- Lid of a racing quadcopter's frame. It ties four posts together and carries a prop-up fin on top and the radio receiver below.
- Datum: craft centre, y toward the tail.
- Posts with M3 threads end under it at (±12.5, ±26.5). Rear screws are M3 x 8; the front ones also hold the fin's foot.
- Receiver: 16 x 9 mm, on foam tape under the plate at y = -19.5. Its 2.4 GHz aerial is inside it, so the plate must not screen radio.
- An antenna holder 7.6 mm wide rises through the plate's level on the centreline, from y = 28.7 rearward.
- Provide for tying leads near y = 19, and keep the 20 x 20 mm M3 board pattern open.
- Upside down, the craft rests about 4 N on the fin; crashes add more.
- 300 needed yearly.

The hidden aerial rules out carbon laminate here. Phenolic laminate passes radio, is cheap and routes from sheet, which suits a flat part.

The plate is 2 mm thick and about 34 x 62 mm, just enough to surround the four post holes. With an M3 x 8 screw at the rear, 6 mm of thread is left for the post.

The tail has a notch reaching in to y = 23.8, nearly 15 mm wide. It clears the antenna holder by about 5 mm in front and several millimetres on each side, so the lid lifts off without disturbing the antenna.

Two slots, 5 x 2 mm, at y = 19 take a cable tie. The 20 x 20 mm pattern is drilled 3.2 mm, like the post holes, so one drill does all eight.

Windows in the middle and toward the rear take out mass. The area over the receiver stays whole, which gives its tape a full surface.

The model, in FreeCAD:

```python
"""Top plate."""

import math

import FreeCAD as App
import Part
from FreeCAD import Vector

POST_X, POST_Y = 12.5, 26.5
STACK = 10  # half of the 20 x 20 board pattern
CORNERS = [(1, -1), (-1, -1), (-1, 1), (1, 1)]
PLATE_T = 2
M3_CLEAR = 3.2
NOSE_EDGE = [(0, -25.6, 16), (10.6, -31.1, 4.4), (17.3, -31.1, 4.4)]
TOP_EDGE = [*NOSE_EDGE, (15, 0, 200), (17.3, 31.1, 4.4), (8.3, 31.1, 4.4), (7.4, 23.8, 2.5)]
CENTRE_WINDOW = [(1.7, 1.3, 1), (10.2, 1.3, 1), (1.7, 9.8, 1)]
REAR_WINDOW = [(9, 14.2, 1), (12, 14.2, 1), (12.9, 20.4, 1), (7.8, 20.4, 1)]
TIE_X, TIE_W = 3.2, 2  # slots for cable ties
TOP_TIE_Y = 19
TOP_TIE_L = 5
POSTS = [(sx * POST_X, sy * POST_Y) for sx, sy in CORNERS]
STACK_HOLES = [(sx * STACK, sy * STACK) for sx, sy in CORNERS]


def outline(corners):
    """A face from its corners (x, y, radius)."""
    points = [Vector(x, y, 0) for x, y, r in corners]
    arcs = []
    for i, (x, y, r) in enumerate(corners):
        p = points[i]
        to_last = (points[i - 1] - p).normalize()
        to_next = (points[(i + 1) % len(points)] - p).normalize()
        half_angle = to_last.getAngle(to_next) / 2
        setback = r / math.tan(half_angle)
        middle = (to_last + to_next).normalize() * (r / math.sin(half_angle) - r)
        arcs.append((p + to_last * setback, p + middle, p + to_next * setback))
    edges = []
    for i, arc in enumerate(arcs):
        edges.append(Part.Arc(*arc).toShape())
        edges.append(Part.LineSegment(arc[2], arcs[(i + 1) % len(arcs)][0]).toShape())
    return Part.Face(Part.Wire(edges))


def symmetric(half):
    return outline([*half, *[(-x, y, r) for x, y, r in reversed(half) if x]])


def centre_windows():
    return [outline([(sx * x, sy * y, r) for x, y, r in CENTRE_WINDOW]) for sx, sy in CORNERS]


def tie_slot(x, y):
    r = TIE_W / 2
    h = TOP_TIE_L / 2 - r
    a, b = Vector(x + r, y - h, 0), Vector(x + r, y + h, 0)
    c, d = Vector(x - r, y + h, 0), Vector(x - r, y - h, 0)
    return Part.Face(Part.Wire([
        Part.LineSegment(a, b).toShape(),
        Part.Arc(b, Vector(x, y + h + r, 0), c).toShape(),
        Part.LineSegment(c, d).toShape(),
        Part.Arc(d, Vector(x, y - h - r, 0), a).toShape(),
    ]))


up = Vector(0, 0, PLATE_T)
plate = symmetric(TOP_EDGE).extrude(up)

openings = centre_windows()
for side in (1, -1):
    openings.append(outline([(side * x, y, r) for x, y, r in REAR_WINDOW]))
    openings.append(tie_slot(side * TIE_X, TOP_TIE_Y))
for opening in openings:
    plate = plate.cut(opening.extrude(up))

for x, y in POSTS + STACK_HOLES:
    plate = plate.cut(Part.makeCylinder(M3_CLEAR / 2, PLATE_T, Vector(x, y, 0)))

result = plate
Part.show(result)
```
